Two gas struts of 100 N push a field robot's sliding front bumper back out after a touch. Design the piece that joins a strut to the bumper, a steel tube of 50 mm diameter running across the machine. From the tube's axis, the strut's pivot lies 59 mm to the rear and 5 mm up. The pivot is a shoulder stud with 8 mm of M8 thread, and the strut pushes 20 mm to the side of the face it screws into.

When the bumper is pushed fully home, a frame rail in the same plane comes to 115 mm behind the tube's axis. The machine works in mud and spray. Build rate: 100 a year.

The load is small: 100 N at 24 mm from the plate's mid-plane is 2.4 N m, about 6 MPa in a plate 40 mm high and 8 mm thick. The stud's thread sets the thickness, since 8 mm takes its full length without a nut or boss.

The lug is laser-cut from S355, tapped M8 and welded to the bumper. Its front edge is a saddle of 25 mm radius that hugs 92° of the tube. This locates the lug and gives about 40 mm of weld along each face.

Behind the saddle the plate widens from 36 to 40 mm around the stud hole and ends in 15 mm corners. It reaches 77 mm behind the tube's axis, so 38 mm remains to the frame rail when the bumper is fully in. It is powder coated with the bumper.

CAD program (build123d, mm):

```python
"""Bumper lug."""

import math
from build123d import *

X = Vector(1, 0, 0)
Y = Vector(0, 1, 0)
CUT = Mode.SUBTRACT
BUMPER_D = 50
BUMPER_Y = -884
BUMPER_Z = 803
RETURN_EYES, RETURN_Z = (216, -825), 808
ARM_PLATE = 8


def rounded_path(points, radii, closed=False):
    """Lines through the points, with an arc in each corner that has a radius."""
    corners = []
    for k, (here, r) in enumerate(zip(points, radii)):
        if not r or not closed and k in (0, len(points) - 1):
            corners.append([here])
            continue
        back, on = (points[k - 1] - here).normalized(), (points[(k + 1) % len(points)] - here).normalized()
        half = math.radians(back.get_angle(on)) / 2
        corners.append([here + back * (r / math.tan(half)), here + (back + on).normalized() * (r / math.sin(half) - r), here + on * (r / math.tan(half))])
    edges = []
    for k, corner in enumerate(corners):
        if (k or closed) and (corners[k - 1][-1] - corner[0]).length > 1e-6:
            edges.append(Edge.make_line(corners[k - 1][-1], corner[0]))
        if len(corner) == 3:
            edges.append(Edge.make_three_point_arc(*corner))
    return Wire(edges)


def outline(points, plane=Plane.XY):
    """A sketch from corners (u, v) or (u, v, radius)."""
    return Face(rounded_path([plane.from_local_coords(p[:2]) for p in points], [p[2] if len(p) > 2 else 0 for p in points], closed=True))


def prism(points, axis, start, end, mode=Mode.ADD):
    """An outline extruded along X (corners in y, z), Y (x, z) or Z (x, y)."""
    plane = Plane.YZ if axis == X else Plane.XZ if axis == Y else Plane.XY
    extrude(outline(points, Plane(axis * start, plane.x_dir, plane.z_dir)), end - start, dir=axis, mode=mode)


def rod(start, way, length, d, mode=Mode.ADD):
    add(Solid.make_cylinder(d / 2, length, Plane(Vector(start), z_dir=way)), mode=mode)


def bore(start, way, length, d):
    rod(start, way, length, d, CUT)


eye = RETURN_EYES[1] - BUMPER_Y
with BuildPart() as part:
    prism([(0, -18), (eye + 18, -18, 15), (eye + 18, 22, 15), (30, 22), (20, 18), (0, 18)], X, 0, ARM_PLATE)
    bore((0, 0, 0), X, ARM_PLATE, BUMPER_D)
    bore((0, eye, RETURN_Z - BUMPER_Z), X, ARM_PLATE, 8)

result = part.part
```
